Students' fingers must stay out of the gears that link the two fingers of a robot hand. One cover goes on each side of the hand, and both should be the same. Datum: midway between the two finger pivots, on the cover's seat; x across.
- Fixed pin at x = 12: its end is the seat, with an M3 thread for an M3 x 8 screw.
- Driven finger's pivot at x = -12: a Ø8.2 bore, free to 3.6 mm below the seat. The finger turns 95°, so nothing can be fastened there.
- The fingers' outer faces turn 0.4 mm below the seat.
- The gears mesh midway between the pivots, on pitch circles of 12 mm radius. Their tooth tips run at 13.6 mm radius, and the hand's face lies 5.4 mm below the seat.
- Load: knocks and handling. The cover must not swing round its screw.
- 200 a year.

There is only one fixed point, the pin, and a single screw would let the cover swing. So a peg on the underside drops into the driven finger's bore and stops it. The peg tapers from Ø7.6 to Ø7.2, so the finger turns round it with at least 0.3 mm to spare. At 3 mm long it stays off the bottom.

The cover is an oval of 56 x 32 mm, with ends of 16 mm radius about the pivots, which hides the place where the teeth mesh from the side; wedges and a rim on its underside guard it at the edge. It is printed in PA12, 3 mm thick, which leaves 5 mm of the screw in the pin. It can be pushed down onto the fingers 0.4 mm below: with E = 1700 MPa and I = 32 x 3³ / 12 = 72 mm⁴ for the plate alone, about 2.3 N at the far end, 40 mm from the screw, would be enough. The rim and wedges on its underside stiffen it, but a firm push still does it. The driven finger then bears the push, and rubs on the cover until it is let go. A Ø3.4 hole passes that screw. The outer edge is rounded by 1.2 mm because hands will brush against it. The shape is symmetrical enough for one part to serve both sides.

A flat oval with ends of 13 mm radius would not keep fingers out of the gears. Its edge would leave a gap of 5.4 mm to the hand, enough for the end of a fingertip, and the tooth tips would meet only 6.6 mm behind that edge; round the ends they would stick out by 0.6 mm. So the ends have 16 mm radius, and the underside has two wedges 5 mm deep, one on each side of the line through the pivots. They stand between the gears, reach out to 13 mm from that line, and stay 0.5 mm clear of the tooth tips. They are 8 mm wide, because wider ones would end in thin corners. Wedges alone would leave the teeth within reach round the ends. So a rim 2 mm deep runs round each pivot from wedge to wedge, between 14.1 and 15.9 mm radius. The gap to the hand is then 5.4 - 2 = 3.4 mm, and the tooth tips lie 15.9 - 13.6 = 2.3 mm behind the rim's edge; ISO 13857 asks for at least 2 mm behind a slot of up to 4 mm.

The fingers turn 0.4 mm below the seat, so the rim needs a groove in them. Their designer is asked for one in both outer faces of each finger, 2 mm deep, from 13.6 to 16.5 mm radius about the pivot. The rim then runs 0.4 mm above the groove's floor. Without the groove the cover can't reach its seat.

The model, in build123d:

```python
"""Gear cover."""

from collections import namedtuple
from build123d import *

FINGER_X = 12
PLAY = 0.2
CLEAR = {2: 2.4, 2.5: 2.9, 3: 3.4}  # clearance holes, ISO 273 medium
Servo = namedtuple("Servo", "w l d nose corner horn_d horn_h boss_d pcd screw side_x side_gap corner_x corner_gap socket_x idler_bore")
SMALL = Servo(28.5, 46.5, 34, 11.25, 3.5, 20.5, 2, 8, 16, 2, (-4, -28), 12, (8, -32), 22, -16, 12)  # Dynamixel XM430
OVAL_R = 16
OVAL_T = 3
GEAR_ROOM_R = 14.1  # 0.5 clear of the tooth tips
RIM_R, RIM_H = 15.9, 2  # runs in a groove in the fingers' outer faces
WEDGE_W, WEDGE_REACH, WEDGE_H = 8, 13, 5  # reach: from the line through the pivots
DOWN = (Align.CENTER, Align.CENTER, Align.MAX)

with BuildPart() as cover:
    with BuildSketch():
        SlotCenterToCenter(2 * FINGER_X, 2 * OVAL_R)
    extrude(amount=OVAL_T)
    fillet(cover.edges().group_by(Axis.Z)[-1], 1.2)
    with Locations((-FINGER_X, 0), (FINGER_X, 0)):  # rim that keeps fingertips from the teeth
        Cylinder(RIM_R, RIM_H, align=DOWN)
    Box(WEDGE_W, 2 * WEDGE_REACH, WEDGE_H, align=DOWN)  # the gears' room parts it into two wedges
    with Locations((-FINGER_X, 0), (FINGER_X, 0)):  # room for the gears
        Cylinder(GEAR_ROOM_R, 2 * WEDGE_H, align=DOWN, mode=Mode.SUBTRACT)
    with Locations((-FINGER_X, 0)):  # peg in the driven finger's bore
        Cone(SMALL.boss_d / 2 - 2 * PLAY, SMALL.boss_d / 2 - PLAY, 3, align=DOWN)
    with Locations((FINGER_X, 0)):
        Hole(CLEAR[3] / 2)

result = cover.part
```
